- The sealed foot of an aerial mast, standing through the domed lid of a small lander's pressure vessel. Its inside is open to the vessel.
- Datum: top of the insulation inside the vessel, z = 0, on the mast's axis. The part rests on it and holds it down.
- Lid: an opening of 142.2 mm, off centre, so the lid's outer face rises from z = 12 to 47 round the part.
- Mast: a thin cone, 142 mm outside at its rim, wall 1.5 mm, leaning in by 3.9 degrees. The rim stands at z = 100. Three M3 screws go in 6 mm above the rim. The mast weighs about 1.1 kg; entry is at 60 g.
- A weld-in feedthrough with a 16 mm stem, 11 mm long, on the axis.
- Outside: 92 bar at 460 °C.
- Three a year.

This is a small pressure vessel in itself, so it is turned hollow from one bar of titanium grade 5 (Ti-6Al-4V), with no seam between wall and roof. The wall is 6 mm: 9.2 × 71 / 6 = 109 MPa. That is already above the 90 or so at which grade 2 yields at 460 °C.

The flat roof is the weakest place. It is 14 mm thick, and the thinner wall can't clamp its rim, so it is reckoned as merely supported: 1.24 × 9.2 × 65² / 14² = 246 MPa, over two and a half times what grade 2 bears. At the edge of the feedthrough's hole the stress can double, but only locally.

So the part must not be made of grade 2: the outside pressure would crush it, and a thicker or domed roof alone would leave the wall too weak. Grade 5 yields at about 450 MPa at 460 °C, 4.1 times the wall's stress and 1.8 times the roof's. Wall and roof then hold at the sizes drawn, and at the hole's edge the metal at most yields a little. Grade 5 is dearer and slower to turn, which hardly counts at three a year, and it can be welded to titanium of either grade.

The thick roof also does two other jobs. It takes the feedthrough's full stem, and its solid edge holds the three M3 threads, 8 mm deep, without opening the sealed room.

The top 12 mm is stepped in and tapered by 3.9 degrees. The mast's rim stands on the step, which carries its 650 N at entry, so the screws only keep it on.

CAD program (CadQuery, mm):

```python
"""Mast collar, turned from titanium grade 5 (Ti-6Al-4V); grade 2 would yield."""

from math import atan2, cos, degrees, radians, tan
import cadquery as cq

PORT_D = 16
VESSEL_T = 6
MAST_D = 142
COLLAR_TOP = 1124
CONE_TOP = 1315
CONE_D = 116
COLLAR_Z = 1024
COLLAR_ROOF = 14
CONE_T = 1.5
CONE_LAP = 12
METRIC = {3: (0.5, 3.4, 5.5, 2.5, 6), 4: (0.7, 4.5, 7, 3, 7.5), 5: (0.8, 5.5, 8.5, 4, 9.5), 6: (1, 6.6, 10, 5, 11), 8: (1.25, 9, 13, 6, 14)}
CONE_ANGLE = degrees(atan2((MAST_D - CONE_D) / 2, CONE_TOP - COLLAR_TOP))


def turned(points):
    """A turned piece from its half section, as (r, z)."""
    return cq.Workplane("XZ").polyline(points).close().revolve(360, (0, 0, 0), (0, 1, 0))


def tapped(d, depth, pitch=None):
    """Room of a blind tapped hole below z = 0: the thread, and three pitches more of its core."""
    pitch = pitch or METRIC[d][0]
    core, end = (d - pitch) / 2, depth + 3 * pitch
    return turned([(0, 1), (d / 2, 1), (d / 2, -depth), (core, -depth), (core, -end), (0, -end - core * tan(radians(31)))])


def radial(angle, r, z):
    """A place on an upright shell, z pointing outward and y upward."""
    return cq.Location((0, 0, 0), (0, 0, 1), angle) * cq.Location(cq.Plane(origin=(r, 0, z), xDir=(0, 1, 0), normal=(1, 0, 0)))


CONE_SCREWS = [
    radial(a, MAST_D / 2 - CONE_LAP / 2 * tan(radians(CONE_ANGLE)), CONE_LAP / 2) * cq.Location((0, 0, 0), (1, 0, 0), -CONE_ANGLE)
    for a in (60, 180, 300)
]

r, height = MAST_D / 2, COLLAR_TOP - COLLAR_Z
lap, roof = r - CONE_T / cos(radians(CONE_ANGLE)) - 0.15, height + CONE_LAP - COLLAR_ROOF
collar = turned([(r - VESSEL_T, 0), (r, 0), (r, height), (lap, height), (lap - CONE_LAP * tan(radians(CONE_ANGLE)), height + CONE_LAP),
                 (PORT_D / 2, height + CONE_LAP), (PORT_D / 2, roof), (r - VESSEL_T, roof)])
screw_hole = tapped(3, 8).val()
for at in CONE_SCREWS:
    collar = collar.cut(screw_hole.moved(cq.Location((0, 0, height)) * at * cq.Location((0, 0, -CONE_T))))

result = collar
```
